Behind this cover lie a motor's position electronics and a battery that a fitter changes on site, so it must keep out water jets yet come off with hand tools even when its seal has stuck. It closes a housing end that is 107 mm round with four screw ribs, 73 by 98 mm over all; from that joint face the housing has a 104 mm bore 6 mm deep, and M3 threads at (±32.5, ±45) from the axis. The battery holder reaches up to the joint face and 47.5 mm out from the axis. There is no load beyond the screws and handling, the metal may reach 100 °C, and 5,000 are needed a year.

The seal goes round a spigot rather than under the face, so it does not depend on how evenly four small screws pull. The spigot is 5.5 mm long with 0.08 mm of play in the bore. Its groove takes a 1.5 mm O-ring in 1.15 mm, a squeeze of 23%.

Die-cast A380 gives the outline that follows the screw ribs. Only the spigot and joint face are turned, and the holes are drilled. The plate is 3.5 mm thick, hollowed by 1 mm inside. The spigot's 97 mm bore clears the battery holder by about 1 mm.

A stuck O-ring would tempt a fitter to use a screwdriver on the joint. Two diagonally opposite screw holes are therefore tapped M4. With the M3 screws out, two M4 screws driven in there push the cover off squarely.

The part in build123d (millimetres):

```python
"""Rear cover."""

import functools
import math
from build123d import *

STOCK = 0.5  # on the cast faces that are machined
DRAFT, SHELL_DRAFT, RIB_DRAFT = 1.5, 0.6, 3
LEAD_IN = 0.5
SPIGOT_PLAY = 0.08
CLEARANCE = {3: 3.4, 4: 4.5, 5: 5.5}
QUADRANTS = ((1, 1), (-1, 1), (-1, -1), (1, -1))
BEYOND = 80  # a radius outside every turned piece
SPIGOT_L = 5.5
GLAND_W = 2
GLAND_DEPTH = 1.15
GLAND_AT = 1.6
LUG_T, SHELL_D, REAR_L = 5.5, 109, 86
RAILS_W, RAILS_H, RAIL_R = 75, 100, 5  # the four screw ribs
COVER_T = 3.5
COVER_SPIGOT_D, COVER_SPIGOT_BORE = 104, 97
COVER_SCREWS = [(sx * (RAILS_W / 2 - RAIL_R), sy * (RAILS_H / 2 - RAIL_R)) for sx, sy in QUADRANTS]
JACK_HOLES, JACK_THREAD = COVER_SCREWS[::2], 4  # with the M3 screws out, two M4 screws in these holes push the cover off its O-ring


def lean(height, angle=DRAFT):
    """How far a drafted wall moves over that height."""
    return height * math.tan(math.radians(angle))


def outline(points, plane=Plane.XY):
    """A sketch through (x, y) or (x, y, corner radius) points."""
    corners = [p[:2] for p in points]
    if sum(a[0] * b[1] - a[1] * b[0] for a, b in zip(corners, corners[1:] + corners[:1])) < 0:
        corners.reverse()
    with BuildSketch(plane) as sketch:
        Polygon(*corners, align=None)
        for x, y, radius in (p for p in points if len(p) == 3):
            fillet(sketch.vertices().sort_by_distance((x, y, 0))[0], radius)
    return sketch.sketch


def section(points):
    return outline(points, Plane.XZ)


def outside_cut(profile, free_end):
    """What the lathe takes away outside a profile that starts at the work's free end."""
    return section([*profile, (profile[-1][0], free_end), (profile[0][0], free_end)])


def groove_cut(d0, d1, z0, z1):
    return section([(d0 / 2, z0), (d1 / 2, z0), (d1 / 2, z1), (d0 / 2, z1)])


def spigot(d, face, way):
    """A spigot that stands on a joint face, from its tip outward."""
    r, tip = (d - SPIGOT_PLAY) / 2, face + way * SPIGOT_L
    return [(r - LEAD_IN, tip), (r, tip - way * LEAD_IN), (r, face), (BEYOND, face)]


def gland(d, face, way):
    """The O-ring groove of such a spigot: diameters and heights."""
    return d - 2 * GLAND_DEPTH, d, face + way * GLAND_AT, face + way * (GLAND_AT + GLAND_W)


FROM_FLOOR = (Align.CENTER, Align.CENTER, Align.MIN)


@functools.cache
def cover_casting():
    shrink = 2 * lean(REAR_L - LUG_T, SHELL_DRAFT)
    spigot_r, room_r = COVER_SPIGOT_D / 2 + STOCK, COVER_SPIGOT_BORE / 2
    joint = Plane((0, 0, STOCK), x_dir=(1, 0, 0), z_dir=(0, 0, -1))
    with BuildPart() as casting:
        with BuildSketch(joint):
            Circle((SHELL_D - shrink) / 2)
        extrude(amount=COVER_T + STOCK, taper=RIB_DRAFT)
        with BuildSketch(joint):
            RectangleRounded(RAILS_W - shrink, RAILS_H - shrink, RAIL_R - shrink / 2)
        extrude(amount=COVER_T + STOCK, taper=RIB_DRAFT)
        with Locations((0, 0, STOCK)):
            Cone(spigot_r + 0.1, spigot_r - 0.1, SPIGOT_L - STOCK, align=FROM_FLOOR)
        revolve(section([(0, SPIGOT_L), (room_r, SPIGOT_L), (room_r - 0.4, -1, 1), (0, -1)]), Axis.Z, mode=Mode.SUBTRACT)
    return casting.part


with BuildPart() as cover:
    add(cover_casting())
    revolve(outside_cut(spigot(COVER_SPIGOT_D, 0, 1), SPIGOT_L + 1), Axis.Z, mode=Mode.SUBTRACT)
    revolve(groove_cut(*gland(COVER_SPIGOT_D, 0, 1)), Axis.Z, mode=Mode.SUBTRACT)
    with Locations(*COVER_SCREWS):
        Hole(CLEARANCE[3] / 2)
    with Locations(*JACK_HOLES):
        Hole(JACK_THREAD / 2)

result = cover.part
```
